A screw drive pushes a steel rod in and out through the nose of its end cap. The rod must not turn, or the screw inside would spin it instead of moving it, and this guide prevents that. The rod is 10 mm in diameter with two flats 8.5 mm apart. The cap's nose is 20 mm across and can be bored to suit; the passage in it is 8 mm long, of which a wiper takes the outer 2 mm. Peak thrust is 3,900 N at a lead of 3 mm per turn. The rod slides in both directions all day, with little grease, in a dry indoor plant. We need 300 a year.

The thrust tries to turn the rod with 3,900 N × 3 mm / 2π = 1.9 N m, and the guide has to hold that while the rod slides. Phosphor bronze runs well on steel with little grease.

The ring is turned to 12.94 mm for a 13 mm bore, which leaves 3.5 mm of wall in the cap's nose. It uses all the 6 mm of length that the wiper leaves. A round ring would turn in its bore with the rod, so it is bonded in with retaining compound, which fills the gap of 0.03 mm all round. The 1.9 N m shear that bond at 1.2 MPa, and such compounds hold several times as much. The hole is bored, then broached to the rod's section with 0.06 mm of play, both round and across the flats. That play lets the rod turn about 0.65° either way, or 0.005 mm of travel.

Once bedded in, half of each flat carries the torque: about 530 N on 2.6 × 6 mm, or 34 MPa on average at peak thrust.

The part in FreeCAD (millimetres):

```python
"""Rod guide M."""

import FreeCAD as App
import Part
from FreeCAD import Vector

FAR = 600  # reaches through any piece
WIPER = 2

screw = 10  # rod
flats = 8.5  # across the rod
nose = 9
play = 0.06

guide_diameter = screw + 3

guide = Part.makeCylinder((guide_diameter - play) / 2, nose - WIPER - 1, Vector(0, 0, 1))

rod = Part.makeCylinder((screw + play) / 2, nose)
flatted = rod.common(Part.makeBox(flats + play, FAR, nose, Vector(-(flats + play) / 2, -FAR / 2, 0)))

result = guide.cut(flatted)
Part.show(result)
```
